Beams in a toy car's frame are pinned together on an 8 mm grid, and in six places a car two beams or units must meet at right angles, which calls for 600,000 connectors a year. From the connector's centre, two parallel pins enter at x ±8 mm and a third enters at x 0, square to both the other pins and the row; every joint plane lies 4 mm from the centre, each pin has a 6 mm collar that reaches 0.9 mm past the joint plane and a 5 mm shank, and its lips catch on a step 7.1 mm from that plane. In two of the six places only one of the outer pins is there; in two others the middle pin is a long one, which runs through the connector and catches in the next beam. Pins may come from either side, neighbours fill the next grid spaces, and a hard push on the car loads the middle joint with about 30 N.

The three joints fit one short block, 23.4 mm long with round ends, 7.4 mm wide and 7.8 mm thick. It stays inside three grid spaces.

ABS, injection moulded and parted at half thickness, suits the volume. The two outer holes lie along the pull. The middle hole crosses it, so two slides meet halfway through.

Holes are 4.9 mm and counterbored 6.2 mm at both ends, so a pin can enter from either side. The steps lie 3.1 mm from the centre in all three holes. Since the block is narrower across the middle hole, that counterbore is only 0.6 mm deep there, but the pin still catches at the right length.

There is no coring between the holes: only 3.1 mm of plastic stands there. With 30 N on the middle pin and the outer pins 16 mm apart, the bending moment is 120 N mm. The stress through the middle hole is about 2 MPa if the load lies across that pin, and about 6 MPa if it pulls along it. Where there is only one outer pin, it takes the whole 30 N at 8 mm, so the moment is up to 240 N mm. That makes about 11 MPa through the middle hole if the load pulls along the middle pin, and about 13 MPa through the outer hole if it pulls along the outer pin. ABS bears about 40 MPa. The pins set the size, not the load.

The model, in CadQuery:

```python
"""Cross block."""

import math
import cadquery as cq

M = 8
BEAM_W, BEAM_T = 7.4, 7.8
HOLE_D, CBORE_D, CBORE_DEPTH = 4.9, 6.2, 0.8
DRAFT = 0.6

# Extrudes to both sides of a parting plane, with draft.
half = cq.Workplane("XY").slot2D(2 * M + BEAM_W, BEAM_W).extrude(BEAM_T / 2, taper=DRAFT)
beam = half.mirror("XY", union=True)

# Pin hole about the middle of a module, narrowest at the parting: counterbored on both sides.
r, big, step, lean = HOLE_D / 2, CBORE_D / 2, BEAM_T / 2 - CBORE_DEPTH, math.tan(math.radians(DRAFT))
mouth = [(0, M / 2), (big, M / 2), (big - lean, step), (r + lean * step, step)]
far = [(r, 0), *((x, -z) for x, z in reversed(mouth))]
pin_hole = cq.Workplane("XZ").polyline(mouth + far).close().revolve(360, (0, 0, 0), (0, 1, 0))

result = (
    beam
    .cut(pin_hole.translate((-M, 0, 0)))
    .cut(pin_hole.translate((M, 0, 0)))
    .cut(pin_hole.rotate((0, 0, 0), (1, 0, 0), -90))
)
```
